Each drive wheel of a small robot moves up and down on two upright posts, to follow an uneven floor. This is one post.

Measured from the base's top face, along the post's axis:

- Below: a 6 mm aluminium base with a reamed 8 mm hole. The hole sets the post's position. A flanged M5 screw comes from underneath.
- Around it: a linear ball bush with a 10 mm bore, whose balls run directly on the post. It spans 9 to 64 mm and travels 5 mm either way.
- Above the bush: a coil spring with an inside diameter of 12.2 mm.
- On top: a 5 mm steel bridge, underside at 104 mm, held by an M5 screw.

The wheel's overhang bends each post with up to 8 N m in a shock. Paper dust is present. Four go into each robot: 4,000 a year.

Balls that run directly on the post need a hard, ground surface. I therefore start from 10 mm hardened shafting, which comes with that surface finished. Its core is soft enough to drill and tap, so only the ends need work on the lathe.

The post is 104 mm from shoulder to top. At its foot I turn a spigot of 7.98 mm for the reamed hole. It is 5.5 mm long in a 6 mm base, so the screw's flange bears on the base and draws the shoulder down firmly. The shoulder keeps the post upright; the spigot places it.

Both ends are tapped M5, 14 mm deep. The spigot is the weakest section: 7.98 mm outside with a 5 mm thread in it. Even if it took the whole 8 N m alone, the stress would be 8,000 / 42 = 190 MPa, which the steel's core bears. Chamfers of 0.5 mm help the post into the base and the bush onto the post.

The model, in build123d:

```python
"""Guide post. Its origin is the shoulder that stands on the base; the spigot sits in a reamed hole."""

import functools
from build123d import *

BASE_Z = 15
BASE_T = 6
BASE_TOP = BASE_Z + BASE_T
WHEEL_D = 130
AXLE_Z = WHEEL_D / 2
FLANGE = 60
GUIDE_D = 10
TRAVEL = 5
SPIGOT_D = 8
SPIGOT_L = BASE_T - 0.5
FIT = 0.02
BUMP_H = 25
BRIDGE_Z = AXLE_Z + FLANGE / 2 + TRAVEL + BUMP_H
PITCH = {3: 0.5, 4: 0.7, 5: 0.8, 6: 1, 8: 1.25}
LEAD_IN = 0.5
DOWN = (Align.CENTER, Align.CENTER, Align.MAX)
Z = Vector(0, 0, 1)


def facing(point, way, x_dir=None):
    """A place whose z axis points that way."""
    return Plane(point, x_dir=x_dir, z_dir=way).location


END_THREAD = {6: 17, 5: 14, 4: 13}


def turned(*points):
    """A half section of (radius, z) points."""
    with BuildSketch(Plane.XZ) as half:
        Polygon(*points, align=None)
    return half.sketch


@functools.cache
def tapped(d, depth):
    """A blind tapped hole below z = 0, drilled three pitches deeper."""
    with BuildPart() as hole:
        Cylinder(d / 2, depth, align=DOWN)
        Cylinder((d - PITCH[d]) / 2, depth + 3 * PITCH[d], align=DOWN)
    return hole.part


length, r, spigot, c = BRIDGE_Z - BASE_TOP, GUIDE_D / 2, (SPIGOT_D - FIT) / 2, LEAD_IN
with BuildPart() as post:
    revolve(turned((0, -SPIGOT_L), (spigot - c, -SPIGOT_L), (spigot, c - SPIGOT_L), (spigot, 0), (r, 0), (r, length - c), (r - c, length), (0, length)), Axis.Z)
    with Locations(Pos(0, 0, length), facing((0, 0, -SPIGOT_L), -Z)):
        add(tapped(5, END_THREAD[5]), mode=Mode.SUBTRACT)

result = post.part
```
